This covers the right-hand rail of a luggage conveyor, beside the belt; 100 a year. It hides cables and a bearing from the public, takes knocks from suitcases, and must come off with the cabinet above still in place.

Millimetres, x from the machine's centreline, y from its nose, z from the floor:
- It continues a front cover that ends at y 689.5, with its top at z 255 and its side at x 520. The cabinet's rear face is at y 2000, and the cover ends flush with it; the outfeed runs on behind.
- Inner support: a flange, x 405 to 440, top z 253.5.
- Outer support: a base rail, side face x 518, z 95 to 135, with M5 nuts at y 760, 1360 and 1960, z 115. Their heads stand 0.5 proud. The cover rests on the rail's top, z 135, by three clips at the same y; they are parts of their own, spot welded inside its side, and aren't in the model below.
- The cabinet's underside is at z 258. Its legs fill x 478 to 509 at y 1295 to 1355 and 1795 to 1855. Cables rise beside them from x 450.

With only 3 mm between cover and cabinet, the cover can't lift off; it has to slide out sideways. That sets the shape: a top, an outer side down to z 91 and a 13 mm lip turned in under the base rail, all open toward the machine.

Two notches, 68 mm long and 106 mm deep from the inner edge, clear the legs by 4 mm at each end and let the cables up. They stop at x 511, so the outer fold runs unbroken from end to end.

It is 1.5 mm DC01, laser cut, folded, spot welded to its clips and powder coated. That thickness brings the top flush at z 255 on its flange. The cover is 1309.5 mm long, which leaves a 1 mm seam at the front. Its three side holes are 6.6 mm for M5 screws, to take up the welded base's tolerance.

The model, in OpenSCAD:

```openscad
// Rail cover right. Rail cover beside the belt. It slides in from the side, under the cabinet and round its stools.

$fn = 96;
eps = 0.01;

LENGTH = 2000;
WIDTH = 1040;
HALF = WIDTH / 2;
SIDES = [1, -1];
SKIN = 1.5;
CLEAR_6 = 6.6;  // ISO 273 clearance hole
RAIL_IN = 405;
RAIL_TOP = 255;
SEAM_Y = 690;
BASE_TUBE = 40;  // welded frame
BASE_Z = 95;
BASE_MID = BASE_Z + BASE_TUBE / 2;
COVER_SCREW_Y = [760, 1360, 1960];
COVER_LOW = BASE_Z - 4;
CAB_X = 510;
CAB_Y = 365;
BEVEL = 60;
FACE_Y = CAB_Y + BEVEL;
CAB_MIDDLE = LENGTH - FACE_Y;
GAP = 1;
TUBE = 30;
STOOL_Y = 265;
DOWEL_OFFSET = 30;
NOTCH_PLAY = 4;

start = SEAM_Y + GAP / 2;
lip = HALF - 13;
notch = [STOOL_Y - DOWEL_OFFSET - TUBE / 2 - NOTCH_PLAY, STOOL_Y + TUBE / 2 + NOTCH_PLAY];

// Points of a quarter turn or any other arc, from angle a to angle b.
function arc(centre, r, a, b, steps = $fn / 4) =
    [for (i = [0 : steps]) let (w = a + (b - a) * i / steps) centre + r * [cos(w), sin(w)]];

// Section of the folded sheet, drawn in (x, z).
module section() {
    bend = 2 * SKIN;  // outer radius; the inner one is SKIN
    top = [HALF - bend, RAIL_TOP - bend];
    low = [HALF - bend, COVER_LOW + bend];
    polygon(concat(
        [[RAIL_IN, RAIL_TOP]],
        arc(top, bend, 90, 0),
        arc(low, bend, 0, -90),
        [[lip, COVER_LOW], [lip, COVER_LOW + SKIN]],
        arc(low, bend - SKIN, -90, 0),
        arc(top, bend - SKIN, 0, 90),
        [[RAIL_IN, RAIL_TOP - SKIN]]
    ));
}

difference() {
    translate([0, LENGTH, 0])
        rotate([90, 0, 0])
            linear_extrude(LENGTH - start)
                section();

    for (y = COVER_SCREW_Y)
        translate([HALF, y, BASE_MID])
            rotate([0, 90, 0])
                cylinder(d = CLEAR_6, h = 2 * (SKIN + eps), center = true);

    // notches for stools and cables
    for (way = SIDES)
        translate([RAIL_IN - eps, CAB_MIDDLE + min(way * notch[0], way * notch[1]), RAIL_TOP - SKIN - eps])
            cube([CAB_X + 1 - RAIL_IN + eps, notch[1] - notch[0], SKIN + 2 * eps]);
}
```
